Six guide rollers on a robot's deck let it run along guard rails. Each turns on a ball bearing, and the bearing needs a post: 1200 a year.

Measure up from the deck's top, which is painted aluminium with an M6 thread from a pressed-in nut on the roller's axis. The bearing is a 6000: 10 bore, 26 outside, 8 wide, inner ring 15.1 outside. The roller's underside must run 1.5 above the deck, and the bearing's lower face is 2 above that. Below the bearing the roller has an inward lip with a 22 mm hole, which turns round your post.

A cap comes on top and has to clamp the inner ring. In the worst case one roller takes the full 500 N sideways, at the bearing's middle. The robot works indoors but gets wiped down.

Clamping decides the shape. One M6 screw passes through cap, post and deck, and its force must go through the bearing's inner ring. The post's 10 mm seat therefore ends at 11.2 mm, 0.3 mm below the ring's top, so the cap can't land on it.

The foot is 15 mm across and 3.5 mm high. It carries the inner ring on almost its full face, and leaves 3.5 mm to the turning lip. That height gives the roller its 1.5 mm gap.

With 6 kN in the screw and a friction of 0.15, the foot holds about 900 N sideways against the 500 N. The wall between the 6.6 mm screw hole and the seat is only 1.7 mm, but the clamping force doesn't pass through it.

Stainless 303 turns easily and stands wiping without a coating. The post comes off the bar in one piece, with a 0.5 mm chamfer to start the bearing.

The model, in CadQuery:

```python
"""Roller post."""

import cadquery as cq

CLEAR = {3: 3.4, 4: 4.5, 5: 5.5, 6: 6.6, 8: 9, 10: 11, 12: 13.5}
LEAD_IN = 0.5
ROLLER_GAP = 1.5
ROLLER_LIP = 2
ROLLER_BEARING = (10, 26, 8, 15.1)  # 6000: bore, outside, width, inner ring
POST_D = 15
POST_FOOT = ROLLER_GAP + ROLLER_LIP


top = POST_FOOT + ROLLER_BEARING[2] - 0.3
post = (
    cq.Workplane("XY")
    .circle(POST_D / 2)
    .extrude(POST_FOOT)
    .faces(">Z")
    .workplane()
    .circle(ROLLER_BEARING[0] / 2)
    .extrude(top - POST_FOOT)
    .faces(">Z")
    .edges()
    .chamfer(LEAD_IN)
    .faces(">Z")
    .workplane()
    .hole(CLEAR[6])
)

result = post
```
